- Holds a carbon propeller against the motor of a drone's lift unit.
- Datum: the propeller hub's free face and the motor's axis.
- Hub: 40 mm across, 10 mm thick, with a 10 mm centre bore and four holes for M4 on a 23 mm circle.
- Motor: M4 threads behind the hub, 7 mm deep. They run right through the bell's wall, and the fixed bearing and its housing start 1 mm behind them.
- The part lies under the hub, with open air below.
- Torque: 6.5 N m at peak, carried by friction between hub and motor. That needs about 2.8 kN of clamping.
- Rain, dust and grit. Propellers are changed often by hire crews.
- Four in each aircraft: 320 a year.

Four bare M4 heads would press on the carbon at about 31 MPa, and repeated changes would dig them in. A 3 mm plate spreads the load at about 30° from each head, to a circle of 10.5 mm. The same 2.8 kN then bears on about 280 mm², or 10 MPa.

It is a plain disc, 36 mm across, which stays inside the hub's edge and leaves over 4 mm of metal outside each hole. The holes are 4.5 mm, a normal clearance for M4. There is no centre hole, so the disc also closes the hub's bore against grit.

A flat disc with round holes is laser-cut from 3 mm 6061-T6 and tumbled to take off the burrs that would cut the carbon. Left bare, it would corrode against the carbon in rain, so it is then anodised all over, to about 15 µm. The film adds about 0.015 mm to the thickness and takes as much from each hole, which changes no fit. The screw heads may in time wear through it on the lower face, so a disc that shows white corrosion there is replaced. With M4 × 20 screws, 3 mm of plate and 10 mm of hub leave 7 mm for the motor's threads. That uses their full depth with nothing to spare, so screw length must be checked. An M4 × 20 may measure 20.4 mm, which still clears the bearing housing by 0.6 mm. A screw over 1 mm too long, or this one fitted without the plate, would jam the rotor. So after every change the crew must turn the rotor by hand, before the motors are armed: it must run free.

CAD program (FreeCAD, mm):

```python
"""Rotor clamp, anodised all over. z = 0 is its lower face, under the screw heads; the hub's free face lies at z = 3."""

from math import cos, radians, sin

import FreeCAD as App
import Part
from FreeCAD import Vector

CLEAR = {2: 2.4, 3: 3.4, 4: 4.5, 5: 5.5, 6: 6.6}  # clearance holes, ISO 273 medium
CLAMP_T = 3
HUB_CIRCLE = 23


def on_circle(d, start=45):
    return [(d / 2 * cos(radians(start + 90 * k)), d / 2 * sin(radians(start + 90 * k))) for k in range(4)]


plan = Part.makeCylinder(18, CLAMP_T)
holes = [Part.makeCylinder(CLEAR[4] / 2, CLAMP_T + 2, Vector(x, y, -1)) for x, y in on_circle(HUB_CIRCLE)]

result = plan.cut(holes)
Part.show(result)
```
